- Keeps rain out of a motor controller's terminal box where three motor leads enter.
- Datum: the terminal block's flat top, z = 0. Sizes in mm.
- A hood 32.8 x 54 shuts over it on hard stops, its rim 1.2 above the block. Its walls are 2.5 thick.
- Two ribs 2.2 thick, 7.5 either side of the middle, part the three phases and come down to the same height.
- Two hood screws, 23 either side of the middle and 12 from the outside of the end where the leads leave, stand on stops 4.6 wide that pass the seal. Their bosses in the hood are 9 long and reach 3.4 inward of the screws.
- Leads: three of 8 diameter, 15 apart, axes at z = 6.1. They leave through a notch in one end wall, 45 wide at the rim, with its top at z = 12.6 and sides sloping 10°.
- The hood comes off upward for service.
- Warm leads, rain, vibration. 2,000 a year.

Separate gaskets and grommets would leak where they meet, so rim, ribs and leads are sealed by one EPDM moulding.

Its flat frame follows the hood's rim, ribs and screw bosses. It is 1.5 mm thick in a 1.2 mm gap, which squeezes it by 20%; the hood's stops keep the screws from crushing it. It is cut away round those stops, so the screws stand outside the sealed line and need no seals of their own.

At the notch the frame rises into a wall 3 mm thick. I make it 0.5 mm larger than the notch at the sides and top. The notch's sloping sides wedge it as the hood comes down, and that closes its three 8 mm holes on the leads. When the hood is lifted, the seal stays on the leads. It pulls from a two-part mould, with pins for the holes.

The model, in FreeCAD:

```python
"""Phase seal. A frame under the hood's rim, ribs and bosses, with a wall that fills the notch and grips the three leads.

Here z = 0 is the controller's floor, 4 below the terminal block's top; the hood's notched end is at x = -63."""

import math
import FreeCAD as App
import Part
from FreeCAD import Vector

ESC_TO = -96
ESC_W = 54
ESC_WALL = 2.5
HOOD_TO = -63
HOOD_SCREW = (-75, 23)
HOOD_BOSS_L, HOOD_BOSS_W, HOOD_STOP_W, HOOD_RIB = 9, 3.4, 4.6, 2.2  # the bosses seat on stops; ribs part the phases
TERMINAL_H = 4
TERMINAL_POST_H = 13
LUG_T = 1.2
LUG_D = 8.2
PHASE_YS, PHASE_D = (-15, 0, 15), 8
PHASE_H = TERMINAL_POST_H + LUG_T - LUG_D / 2  # the leads' axes, above the controller's floor
PHASE_SEAL_T, PHASE_SEAL_WEB, PHASE_SEAL_SQUEEZE = 3, 2.5, 0.5  # round the leads
RIM_SEAL_T, RIM_SEAL_SQUEEZE = 1.5, 0.3  # under the hood's rim and ribs
BOTH = (-1, 1)
XY = App.Rotation()
YZ = App.Rotation(Vector(1, 1, 1), 120)  # x to y, y to z, z to x


def sin(angle):
    return math.sin(math.radians(angle))


def tan(angle):
    return math.tan(math.radians(angle))


def mirrored(half):
    """An outline from its +x half."""
    return [*half, *[(-p[0], *p[1:]) for p in reversed(half)]]


def outline(corners):
    """A face through corners (x, y) or (x, y, radius)."""
    points, runs = [Vector(c[0], c[1], 0) for c in corners], []
    for k, (p, corner) in enumerate(zip(points, corners)):
        a, b = (points[k - 1] - p).normalize(), (points[(k + 1) % len(points)] - p).normalize()
        r, half = corner[2] if len(corner) > 2 else 0, math.degrees(a.getAngle(b)) / 2
        runs.append((p + a * (r / tan(half)), p + (a + b).normalize() * (r / sin(half) - r), p + b * (r / tan(half))) if r else (p,))
    edges = []
    for run, following in zip(runs, runs[1:] + runs[:1]):
        if len(run) > 1:
            edges.append(Part.Arc(*run).toShape())
        if (following[0] - run[-1]).Length > 1e-6:
            edges.append(Part.LineSegment(run[-1], following[0]).toShape())
    return Part.Face(Part.Wire(edges))


def rectangle(x0, x1, y0, y1, r=0):
    return [(x0, y0, r), (x1, y0, r), (x1, y1, r), (x0, y1, r)]


def prism(corners, z0, z1, plane=XY):
    """An outline at z0 carried to z1, along the plane's normal."""
    solid = outline(corners).extrude(Vector(0, 0, z1 - z0))
    solid.Placement = App.Placement(plane.multVec(Vector(0, 0, z0)), plane)
    return solid


HOOD_PLAN = rectangle(ESC_TO + 0.2, HOOD_TO, -ESC_W / 2, ESC_W / 2, 2)
HOOD_SCREWS, HOOD_LOW = [(HOOD_SCREW[0], j * HOOD_SCREW[1]) for j in BOTH], TERMINAL_H + RIM_SEAL_T - RIM_SEAL_SQUEEZE
HOOD_RIB_YS = [(a + b) / 2 for a, b in zip(PHASE_YS, PHASE_YS[1:])]
PHASE_SEAL_X = HOOD_TO - PHASE_SEAL_T
PHASE_NOTCH_HALF, PHASE_NOTCH_TOP, PHASE_NOTCH_DRAFT = PHASE_YS[-1] + PHASE_D / 2 + PHASE_SEAL_WEB + 1, PHASE_H + PHASE_D / 2 + PHASE_SEAL_WEB, 10


def screw_plan(screw, length, inward, r):
    """Plan of a boss, stop or well that reaches from past the hood's side to inward of a screw."""
    x, y = screw
    inner, outer = (math.copysign(edge, y) for edge in (abs(y) - inward, ESC_W))
    return [(x - length / 2, outer), (x - length / 2, inner, r), (x + length / 2, inner, r), (x + length / 2, outer)]


def hood_stops(play=0):
    return [screw_plan(screw, HOOD_STOP_W + 2 * play, HOOD_STOP_W / 2 + play, HOOD_STOP_W / 2) for screw in HOOD_SCREWS]


def phase_notch(squeeze=0):
    """Across y and z: the hood's notch, or with squeeze the rubber that is wedged in it."""
    top = PHASE_NOTCH_TOP + squeeze
    return mirrored([(PHASE_NOTCH_HALF + squeeze, HOOD_LOW), (PHASE_NOTCH_HALF + squeeze - (top - HOOD_LOW) * tan(PHASE_NOTCH_DRAFT), top, 3)])


def phase_seal_holes(length=PHASE_SEAL_T):
    return [Part.makeCylinder(PHASE_D / 2, length, Vector(PHASE_SEAL_X, y, PHASE_H), Vector(1, 0, 0)) for y in PHASE_YS]


def rim(corners):
    """A piece of the seal under the hood's rim."""
    return prism(corners, TERMINAL_H, TERMINAL_H + RIM_SEAL_T)


hood = rim(HOOD_PLAN)
part = hood.cut(rim(rectangle(HOOD_PLAN[0][0] + ESC_WALL, PHASE_SEAL_X, ESC_WALL - ESC_W / 2, ESC_W / 2 - ESC_WALL, 0.5)))
ribs = [rim(rectangle(ESC_TO + 1, PHASE_SEAL_X, y - HOOD_RIB / 2, y + HOOD_RIB / 2)) for y in HOOD_RIB_YS]
bosses = [rim(screw_plan(screw, HOOD_BOSS_L, HOOD_BOSS_W + 0.5, 2.5)).common(hood) for screw in HOOD_SCREWS]
part = part.multiFuse(ribs + bosses).removeSplitter()
for stop in hood_stops(0.1):
    part = part.cut(rim(stop))
part = part.fuse(prism(phase_notch(PHASE_SEAL_SQUEEZE), PHASE_SEAL_X, HOOD_TO, YZ))
for hole in phase_seal_holes():
    part = part.cut(hole)

result = part.removeSplitter()
Part.show(result)
```
